Cooling air for a vineyard robot's engine enters through one tall window in the bonnet's nose. This part fills the window from inside.

The window runs over three flats of the bonnet:
- Lower flat: 133 mm high, 472 mm wide at the foot, 446 mm at the first bend
- Middle flat, leaning back 17.8° from the lower one: 282 mm high, narrowing to 294 mm
- Upper flat, a further 41.9° back: 210 mm long, narrowing to about 96 mm

Fixing: six M6 studs with 7.5 mm flanges on the middle flat, at ±229, ±208 and ±169 mm from the centre line, and 21, 107 and 236 mm above the first bend.

It must:
- offer at least 0.06 m² of free opening
- keep out leaves and fingertips
- survive stones, twigs and a pressure washer

20 a year.

I make it as one sheet that follows all three flats, because joints between separate panels would cost open area and rattle. It is 1.2 mm DC01 with two creases, 17.8° and 41.9°. The six studs hold only the middle flat, and a crease does not stop the next flat from bending about it. With the studs alone, a 50 N push at the free end of the upper flat (220 mm long, 330 mm wide at the crease, 116 mm at the end) would bend it about 20 mm inward even if reckoned without holes, which would let leaves and fingertips past; the foot of the lower flat would be free too. So I bond the whole rim of the upper and lower flats to the bonnet with a 6 mm wide bead of polyurethane adhesive. Across the upper end alone, about 100 mm of bead takes the 50 N at 0.08 N/mm², and even soft grades hold 1 N/mm². A fold that is 1° out leaves a gap of 4 mm at that end, so pairs of magnets press the rims to the bonnet until the adhesive has cured. To replace a grille, the bead must be cut with a wire.

Holes of 5.5 mm at 8.5 mm pitch, staggered, open 38% of the pattern. The window measures about 0.21 m²; less the plain strips along edges and creases, that gives roughly 0.07 m² of opening. The bridges between holes are 3 mm wide.

The laser cuts holes and outline in one run. Bought perforated sheet would have holes right through the edges and creases. Here the sheet stays plain there: it folds cleanly, and a rim overlaps the bonnet, 18 mm wide beside most of the window and about 10 mm at its two ends. The stud holes are 8 mm, clear of the flanges, so the rim lies flat.

The model, in FreeCAD:

```python
"""Grille, drawn where it sits on the robot: x across from the centre line, y back from the nose, z up from the ground.

Points of the bonnet's side view are (y, z); its first bend is at (8, 600), its second at (105, 865).
Studs hold the middle flat; polyurethane adhesive bonds the rims of the upper and lower ones to the bonnet.
"""

import FreeCAD as App
import Part
from FreeCAD import Vector
from math import acos, atan2, degrees, dist, radians, sin, sqrt, tan

MESH = 1.21
SKIN = 1.52
THIN_R = 2
SIDES = (-1, 1)
PX = Vector(1, 0, 0)
PZ = Vector(0, 0, 1)
CHIN = (1, 424)
KNEE = (8, 600)
CREASE = (105, 865)
CROWN = (431, 1038)
CREASE_R = THIN_R + MESH
NOSE_WINDOW = ((236, 467, 18), (223, 600), (192, 730, 400), (147, 856), (147, 875))  # (x, z)
GRILLE_STUDS = ((229, 620), (208, 700), (169, 822))  # (x, z)
MESH_HOLE, MESH_PITCH, MESH_LAP = 5.5, 8.5, 18
STUD_HOLE = 8  # clears the flange of a weld stud


def both(points):
    """Points and their mirror images."""
    return [(s * p[0], *p[1:]) for s in SIDES for p in points]


def symmetric(half):
    """An outline from its right half."""
    return [*half, *((-p[0], *p[1:]) for p in reversed(half))]


def outline(points):
    """A face from corners (u, v), or (u, v, radius) where they are rounded."""
    corners, stations = [Vector(p[0], p[1], 0) for p in points], []
    for k, p in enumerate(points):
        here = corners[k]
        if len(p) < 3 or not p[2]:
            stations.append([here])
            continue
        back, on = (corners[k - 1] - here).normalize(), (corners[(k + 1) % len(points)] - here).normalize()
        half = acos(back.dot(on)) / 2
        stations.append([here + back * (p[2] / tan(half)), here + (back + on).normalize() * (p[2] / sin(half) - p[2]), here + on * (p[2] / tan(half))])
    edges = []
    for a, b in zip(stations, stations[1:] + stations[:1]):
        edges += [Part.Arc(*a).toShape()] if len(a) == 3 else []
        edges += [Part.LineSegment(a[-1], b[0]).toShape()] if (a[-1] - b[0]).Length > 1e-6 else []
    return Part.Face(Part.Wire(edges))


def frame(origin, x_dir, z_dir):
    """The placement of a plane."""
    return App.Placement(origin, App.Rotation(x_dir, z_dir.cross(x_dir), z_dir, "ZXY"))


def flange(plane, a, b, angle, t, r):
    """A bend along the sheet's edge a to b (the sheet lies to its right), and the plane of the flange, centred on that edge."""
    start, end = plane.multVec(Vector(*a, 0)), plane.multVec(Vector(*b, 0))
    normal = plane.Rotation.multVec(PZ)
    edge = frame((start + end) * 0.5, end - start, normal)
    hinge = edge.Base + normal * (t + r if angle > 0 else -r)
    axis = (end - start).normalize() * (1 if angle > 0 else -1)
    cut_edge = Part.Face(Part.makePolygon([start, end, end + normal * t, start + normal * t, start]))
    bend = cut_edge.revolve(hinge, axis, abs(angle))
    turned_by = App.Placement(Vector(0, 0, 0), App.Rotation(axis, abs(angle)), hinge)
    return bend, turned_by * edge


def perforated(plane, edge, field, margin=1.5, keep=()):
    """A flat of perforated sheet: a staggered pattern fills the convex, anticlockwise field."""
    rise, limit = MESH_PITCH * sqrt(3) / 2, MESH_HOLE / 2 + margin
    (u0, u1), (v0, v1) = ((min(c), max(c)) for c in zip(*field))
    spots = [((i + j % 2 / 2) * MESH_PITCH, v0 + limit + 0.1 + j * rise)
             for j in range(int((v1 - v0) / rise)) for i in range(int(u0 / MESH_PITCH) - 1, int(u1 / MESH_PITCH) + 1)]
    borders = list(zip(field, field[1:] + field[:1]))
    spots = [p for p in spots if all((b[0] - a[0]) * (p[1] - a[1]) - (b[1] - a[1]) * (p[0] - a[0]) >= limit * dist(a, b) for a, b in borders)]
    sheet = outline(edge)
    inward = sheet.normalAt(0, 0) * -1  # holes run the other way round than the rim
    rings = [Part.Wire([Part.makeCircle(d / 2, Vector(*p, 0), inward)])
             for p, d in [*((p, MESH_HOLE) for p in spots), *((p, STUD_HOLE) for p in keep)]]
    sheet.cutHoles(rings)
    return sheet.extrude(PZ * MESH).transformed(plane.toMatrix())


def slope(a, b):
    return degrees(atan2(b[1] - a[1], b[0] - a[0]))


def skin_plane(a, b, depth=0):
    """The flat of the bonnet's skin from a to b, drawn on as (x, up the slope); its normal points out."""
    normal = Vector(0, a[1] - b[1], b[0] - a[0]).normalize()
    return frame(Vector(0, *a) - normal * depth, PX, normal)


def up_slope(a, b, z):
    return dist(a, b) * (z - a[1]) / (b[1] - a[1])


knee, crease = slope(CHIN, KNEE) - slope(KNEE, CREASE), slope(KNEE, CREASE) - slope(CREASE, CROWN)
at_knee, at_crease = ((CREASE_R + SKIN) * tan(radians(a) / 2) for a in (knee, crease))
nose, top = skin_plane(KNEE, CREASE, SKIN + MESH), dist(KNEE, CREASE) - at_crease
(foot_x, foot_z, _), (knee_x, _), (mid_x, mid_z, _), (top_x, _) = NOSE_WINDOW[:4]
mid, drop = up_slope(KNEE, CREASE, mid_z), dist(CHIN, KNEE) - up_slope(CHIN, KNEE, foot_z) - at_knee
upper_bend, upper = flange(nose, (-top_x - MESH_LAP, top), (top_x + MESH_LAP, top), -crease, MESH, THIN_R)
lower_bend, lower = flange(nose, (knee_x + MESH_LAP, at_knee), (-knee_x - MESH_LAP, at_knee), -knee, MESH, THIN_R)
flats = [perforated(nose, symmetric([(knee_x + MESH_LAP, at_knee), (mid_x + MESH_LAP, mid, 400), (top_x + MESH_LAP, top)]),
                    symmetric([(knee_x, at_knee + 3), (mid_x, mid), (top_x, top - 3)]), keep=both([(x, up_slope(KNEE, CREASE, z)) for x, z in GRILLE_STUDS])),
         perforated(upper, symmetric([(top_x + MESH_LAP, 0), (124, 116, 300), (58, 220, 70)]), symmetric([(top_x, 3), (106, 110), (64, 184), (24, 209)])),
         perforated(lower, symmetric([(knee_x + MESH_LAP, 0), (foot_x + MESH_LAP, drop + 9, 8)]), symmetric([(knee_x, 3), (foot_x, drop)]))]

result = flats[0].fuse([*flats[1:], upper_bend, lower_bend])
Part.show(result)
```
